We need the piece that joins the elbow servo to the upper-arm link of a powered exoskeleton, 20 a year, for indoor use. Datum: servo output axis and underside of its ears; x toward the hand, y toward the wearer, z to the front.

- Servo: case 40.4 x 20 mm, near end at x = 10.1; ears 54.5 mm long, holes on 49.5 x 10 mm. Its lead leaves the near end at y = -24.1 in a boot 4 mm wide, with the plug fitted, and must reach the -z side.
- Link: 20 mm high. The mount's seat on its outer face starts at x = -72.2, y = 3.2, z = 6.3 and runs 28 mm toward the hand, to the link's end. Its shoulder end leans 6° to the wearer and 5° to the front. M3 holes 7.5 and 16 mm along; 12 mm wide, 6 mm deep pockets at 0.2–3.8 and 20.3–25.2 mm.
- Stop plate: back face at y = 10.6, M3 threads at (x, z) = (-27.2, -23.6), (-10.6, -19.9), (0.8, -22.5).
- Load cell's lead: comes from the +z side with its plug on, 6 x 2.9 mm, and joins the servo's lead.
- Stop button's cord: 3.8 mm thick, enters from the -z side beside the link's end with its plug on, 4 x 2.9 mm, and its wires leave toward the wearer. Its bushing snaps into an 8 mm hole with flats 7.3 mm apart, in a 1.6 mm wall.

Torque about the axis: 4.5 N m, 5.9 stalled.

The torque turns about the servo's axis, so I print the mount solid in PETG with its outer face on the bed; the layers then lie in the plane of that torque. At 20 a year a mould is out of the question.

The servo drops into a 40.9 x 20.5 mm window, and its ears are screwed into 2.3 mm pilots. The body is 26 mm high, which leaves 2.75 mm prongs above and below. The end toward the hand is an open fork for the lead, and a slit in the lower prong lets the lead in with its plug on.

A wedge-shaped foot gives the link its 6° lean. Two keys, 11.6 mm wide and 4.6 high, enter the link's pockets and take the torque, so the two M3 screws only clamp. They pull on steel barrel nuts, since threads in plastic would wear.

A keel under the lower prong carries the stop plate. It rises from the outer face at 45°, so it prints without support.

The model, in CadQuery:

```python
"""Servo mount.

x and z are the brief's, but y = 0 is the outer face of the forearm's hub, so the underside of the servo's ears lies at y = -16.2.
Upper and lower, above and under are meant along z.
"""

import math

import cadquery as cq

CRANK = 5  # the upper arm's line, which passes through the elbow axis, against the mount
EDGE = 0.6  # broken edges and lead-ins
PUSH_PLAY, SLIDE_PLAY = 0.2, 0.3  # a side, between printed pieces
M3_CLEAR = 3.4
M3_SINK = 6.9
SERVO_L, SERVO_W = 40.4, 20
SERVO_UP = 10
SERVO_NOSE = 10.1  # output axis to the nearer end of the case
SERVO_MID = SERVO_NOSE - SERVO_L / 2
EAR_SPAN = 54.5
EAR_PITCH = (49.5, 10)
COLLAR_H = 1.2
SPLINE_H = 3.8
SPLINE_TOP = SERVO_UP + COLLAR_H + SPLINE_H
BOOT_W = 4
HORN_WEB = 1.2
EAR_Y = -HORN_WEB - SPLINE_TOP  # the hub's outer face is y = 0
MOUNT_H = 26
MOUNT_OUT, MOUNT_IN = -36.4, -14.8
MOUNT_TIP, MOUNT_HEEL, MOUNT_BACK = 18, -46.5, -54.5
MOUNT_PLAN = [(MOUNT_HEEL, MOUNT_OUT), (MOUNT_TIP, MOUNT_OUT), (MOUNT_TIP, MOUNT_IN), (MOUNT_BACK, MOUNT_IN), (MOUNT_BACK, -26)]
WINDOW_L, WINDOW_W = SERVO_L + 0.5, SERVO_W + 0.5
FORK_GAP = BOOT_W + 0.4
EAR_PILOT, EAR_PILOT_DEPTH = 2.3, 8
BACK_R = 4  # blends at the back and under the keel
FOOT_AT, FOOT_ANGLE = (-72.5, -13), 6  # the upper link leans toward the wearer
FOOT_TOE, FOOT_RIDGE = -7, (22, -22)  # in the upper link's x and y, as are its other sizes
FOOT_Z, FOOT_RIDGE_Z = (-10, 8), (-7.5, 2.5)
KEYS, KEY_W, KEY_H = ((0.4, 3.6), (20.5, 25)), 11.6, 4.6
FOOT_SCREWS = (7.5, 16)
BARREL_Y = -5.2
BARREL_D = 6
BARREL_L = 10
EYE_AT, EYE_L, EYE_W = (13.5, -29.4), 7.6, 4.4  # ways of the leads through the prongs, set 1 toward the tip to leave the window a wall
EYE_SLIT = 1.6
PLATE_TOP = -0.6
PLATE_T = 5
PLATE_BACK = PLATE_TOP - PLATE_T
RIM_HOLES_R = 36
PLATE_SCREWS = [(RIM_HOLES_R, 221), (22.5, 242), (22.5, 272)]  # radius and angle
PLATE_SCREW_L = 16
KEEL_FROM, KEEL_TO, KEEL_Y, KEEL_Z, KEEL_FLAT = -38, 11, -32.5, -28.5, (-32, 5)  # the web under the mount that carries the plate
LEDGE_Y, LEDGE_Z = -11.4, -15.8  # channel for the leads between keel, plate and servo
CORD_AT = (-43.5, -23)
CORD_ROOM, CORD_ROOM_H = (8, 9.6), 15
CORD_EXIT = ((-43, -38.6), (CORD_AT[1], 0), (-1, 3.6))  # passes the cord's plug
BUSH_HOLE, BUSH_FLATS, BUSH_PANEL = 8, 7.3, 1.6  # strain relief bushing at each end of the cord
LINK_TO = 28
LINK_T = 14
LINK_H = 20
FOOT = cq.Location((0, 0, 0), (0, 1, 0), CRANK) * cq.Location((*FOOT_AT, 0), (0, 0, 1), -FOOT_ANGLE)


def polar(radius, angle):
    return radius * math.cos(math.radians(angle)), radius * math.sin(math.radians(angle))


def span(x, y, z):
    """A box between two values on each axis."""
    return cq.Workplane().box(x[1] - x[0], y[1] - y[0], z[1] - z[0], centered=False).translate((x[0], y[0], z[0]))


def about(size, middle=0):
    return middle - size / 2, middle + size / 2


def keel():
    """The web under the lower prong; the stop plate is screwed to its face toward the wearer."""
    root, prong = -MOUNT_H / 2, -WINDOW_W / 2
    side = (
        cq.Workplane("XZ", origin=(0, KEEL_Y, 0))
        .polyline([(KEEL_FROM, root), *[(x, KEEL_Z) for x in KEEL_FLAT], (KEEL_TO, root), (KEEL_TO, prong), (KEEL_FROM, prong)])
        .close()
        .extrude(KEEL_Y - PLATE_BACK)
        .edges("|Y and <Z")
        .fillet(BACK_R)
    )
    # it rises from the outer face at 45 degrees; the leads lie on its ledge
    section = (
        cq.Workplane("YZ", origin=(KEEL_FROM, 0, 0))
        .polyline([(KEEL_Y, prong), (KEEL_Y, root), (KEEL_Y + root - KEEL_Z, KEEL_Z), (PLATE_BACK, KEEL_Z), (PLATE_BACK, LEDGE_Z), (LEDGE_Y, LEDGE_Z), (LEDGE_Y, prong)])
        .close()
        .extrude(-2 * KEEL_FROM)
    )
    return side.intersect(section)


def mount_foot():
    """The wedge that the upper link is screwed to, thinning toward its ridge; drawn in that link's frame."""
    section = (
        cq.Workplane("YZ")
        .polyline([(FOOT_RIDGE[1], FOOT_RIDGE_Z[0]), (0, FOOT_Z[0]), (0, FOOT_Z[1]), (FOOT_RIDGE[1], FOOT_RIDGE_Z[1])])
        .close()
        .extrude(2 * LINK_TO)
    )
    foot = (
        cq.Workplane(origin=(0, 0, -LINK_H))
        .polyline([(0, 0), (0, FOOT_TOE), FOOT_RIDGE, (LINK_TO + 2, FOOT_RIDGE[1]), (LINK_TO, 0)])
        .close()
        .extrude(2 * LINK_H)
        .intersect(section)
    )
    for key in KEYS:  # they take the elbow's torque into the link
        foot = foot.union(span(key, (0, KEY_H), about(KEY_W)).faces(">Y").edges().chamfer(EDGE))
    return foot


def bush_hole():
    """The hole with two flats that a strain relief bushing snaps into."""
    panel = cq.Workplane(origin=(*CORD_AT, -MOUNT_H / 2))
    flats = panel.rect(BUSH_FLATS, 2 * BUSH_HOLE).extrude(BUSH_PANEL)
    return cq.Workplane(origin=(*CORD_AT, -MOUNT_H / 2)).circle(BUSH_HOLE / 2).extrude(BUSH_PANEL).intersect(flats)


prong, window_from, window_to = WINDOW_W / 2, SERVO_MID - WINDOW_L / 2, SERVO_MID + WINDOW_L / 2
mount = (
    cq.Workplane(origin=(0, 0, -MOUNT_H / 2))
    .polyline(MOUNT_PLAN)
    .close()
    .extrude(MOUNT_H)
    .edges("|Z and <X")
    .edges("<Y")
    .fillet(BACK_R)
    .faces("<Z or >Z")
    .edges()
    .chamfer(EDGE)
)
seat = span((0, LINK_TO + PUSH_PLAY), (0, LINK_T), about(2 * MOUNT_H))  # seat of the upper link's end
mount = mount.cut(seat.val().moved(FOOT)).union(mount_foot().val().moved(FOOT)).union(keel())
mount = mount.cut(span((2 * MOUNT_BACK, 0), (2 * MOUNT_OUT, MOUNT_OUT), about(MOUNT_H)))  # the outer face is flat

# Screws of the stop plate
screw_heads = cq.Workplane("XZ", origin=(0, PLATE_TOP - PLATE_SCREW_L - PUSH_PLAY, 0))
plate_holes = [polar(*hole) for hole in PLATE_SCREWS]
mount = mount.copyWorkplane(screw_heads).pushPoints(plate_holes).cskHole(M3_CLEAR, M3_SINK, 90, depth=PLATE_SCREW_L)
mount = mount.copyWorkplane(screw_heads).pushPoints(plate_holes).circle(M3_SINK / 2).cutBlind(PLATE_SCREW_L)

# Window for a standard servo, the seat of its ears, and the fork that its lead passes through
mount = mount.cut(span((window_from, window_to), (MOUNT_OUT, MOUNT_IN), (-prong, prong)))
mount = mount.cut(span((SERVO_MID - EAR_SPAN / 2 - SLIDE_PLAY, MOUNT_TIP), (EAR_Y, MOUNT_IN), (-prong, prong)))
lug_y = MOUNT_OUT + prong - FORK_GAP / 2
mount = (
    mount.copyWorkplane(cq.Workplane("YZ", origin=(window_to, 0, 0)))
    .polyline([(MOUNT_OUT, -prong), (lug_y, -FORK_GAP / 2), (EAR_Y, -FORK_GAP / 2), (EAR_Y, FORK_GAP / 2), (lug_y, FORK_GAP / 2), (MOUNT_OUT, prong)])
    .close()
    .cutBlind(MOUNT_TIP - window_to)
)
mount = (
    mount.copyWorkplane(cq.Workplane("ZX", origin=(SERVO_MID, EAR_Y, 0)))
    .rarray(EAR_PITCH[1], EAR_PITCH[0], 2, 2)
    .cskHole(EAR_PILOT, EAR_PILOT + EDGE, 90, depth=EAR_PILOT_DEPTH)
)

# The upper eye passes the load cell's plug; the lower one is slit, so that the servo's lead goes in with its plug on
eye = cq.Workplane(origin=(*EYE_AT, 0))
mount = mount.copyWorkplane(eye).slot2D(EYE_L, EYE_W, 90).cutBlind(MOUNT_H / 2)
mount = mount.copyWorkplane(eye).circle(EYE_W / 2).cutBlind(KEEL_Z)
mount = mount.cut(span(about(EYE_SLIT, EYE_AT[0]), (MOUNT_OUT, EYE_AT[1]), (KEEL_Z, 0)))

# Room for the end of the stop button's cord
cord_room = (
    cq.Workplane(origin=(*CORD_AT, BUSH_PANEL - MOUNT_H / 2))
    .rect(*CORD_ROOM)
    .extrude(CORD_ROOM_H)
    .edges("|Z")
    .fillet(2)
)
mount = mount.cut(cord_room).cut(bush_hole()).cut(span(*CORD_EXIT))

# Fixing to the upper link: one barrel nut goes in from above, the other from below
for x, way in zip(FOOT_SCREWS, (1, -1)):
    barrel = cq.Workplane(origin=(x, BARREL_Y, -way * BARREL_L / 2)).circle(BARREL_D / 2 + 0.1).extrude(way * MOUNT_H)
    screw = cq.Workplane("XZ", origin=(x, 0, 0)).circle(M3_CLEAR / 2).extrude(-BARREL_Y)
    mount = mount.cut(barrel.val().moved(FOOT)).cut(screw.val().moved(FOOT))

result = mount
```
